- Passes a finger's push from a server's front panel to a switch behind a steel wall.
- Datum: the centre of the panel's opening, at its front face; y rearward, z up, in mm.
- Opening: 10.5 wide, 5.9 high at the face; its sleeve narrows by 0.5° a side to 10.4 × 5.8 at its end, y 6.
- Steel wall: front face at y 15, with a 2.8 hole at z 2.3.
- Switch plunger: tip at y 16.3, z 2.3. It switches after 0.5, bottoms at 1.3 and needs 1.6 N.
- Return spring: 3.4 outside, 2.8 inside, seated on the wall around the hole; 7.8 long when fitted, with 1.5 N and 0.54 N/mm.
- The switch must never be driven to its bottom, however hard the push.
- Flame class V0; 40,000 a year.

A hard push must end on the steel wall and not in the switch. Two posts beside the stem stop 1.2 mm short of the wall. The stem starts 0.3 mm from the plunger, so at full stroke it has moved the switch by 0.9 mm, which is 0.4 mm before the bottom.

The switch makes after 0.8 mm of stroke. The finger then gives 1.5 + 0.8 × 0.54 + 1.6 = 3.5 N.

The cap is 10 × 5.4 mm, with 0.2 mm of play all round at the sleeve's end, and stands 0.9 mm proud. A flange 13 mm wide behind the sleeve keeps the button in. It also seats the spring, which runs round the 2.2 mm stem.

I mould it in PC-ABS V0. The cap is hollow from behind, which leaves a 1.4 mm face without sink marks. The mould parts behind the flange, and everything draws along the stroke.

CAD program (OpenSCAD, mm):

```openscad
// Power button. Its stem works the switch through the shield, on which the two posts land.

$fn = 96;

SIDES = [-1, 1];
BEZEL = 15;
BUTTON_Z = 5.3;
BUTTON_W = 10;
BUTTON_H = 5.4;
BUTTON_PROUD = 0.9;
SLEEVE_Y = 6;
FLANGE_Y = 7.2;
PLUNGER_Y = 16.3;
PLUNGER_Z = 7.6;
BUTTON_STROKE = 1.2;
BUTTON_FREE = 0.3;                 // the shield stops the button 0.4 before the switch bottoms
TAPER = 0.5;
eps = 0.01;

half = BUTTON_W / 2 + 1.5;

// Convex outline drawn up to h, narrowing by TAPER, with a straight root eps deep below z = 0
module drafted(h) {
    hull() {
        translate([0, 0, -eps])
            linear_extrude(eps) children();
        translate([0, 0, h - eps])
            linear_extrude(eps) offset(delta = -h * tan(TAPER)) children();
    }
}

module button() {
    translate([0, SLEEVE_Y, 0])
        rotate([90, 0, 0])
            drafted(SLEEVE_Y + BUTTON_PROUD)
                square([BUTTON_W, BUTTON_H], center = true);
}

module flange() {
    translate([0, FLANGE_Y, 0])
        rotate([90, 0, 0])
            linear_extrude(FLANGE_Y - SLEEVE_Y)
                translate([-half, -BUTTON_H / 2])
                    square([2 * half, 4.2 + BUTTON_H / 2]);
}

module plunger() {
    translate([0, FLANGE_Y, PLUNGER_Z - BUTTON_Z])
        rotate([-90, 0, 0])
            drafted(PLUNGER_Y - BUTTON_FREE - FLANGE_Y)
                rotate(180 / $fn)          // a flat, not a corner, faces the hollow
                    circle(d = 2.2);
}

module posts() {
    for (s = SIDES)
        translate([s * (half - 1.4), FLANGE_Y, 0.75])
            rotate([-90, 0, 0])
                drafted(BEZEL - BUTTON_STROKE - FLANGE_Y)
                    square([1.6, 4.5], center = true);
}

module hollow() {
    translate([0, FLANGE_Y, 0])
        rotate([90, 0, 0])
            drafted(FLANGE_Y - 0.5)
                square([BUTTON_W - 3, BUTTON_H - 3], center = true);
}

union() {
    difference() {
        union() {
            button();
            flange();
        }
        hollow();
    }
    plunger();
    posts();
}
```
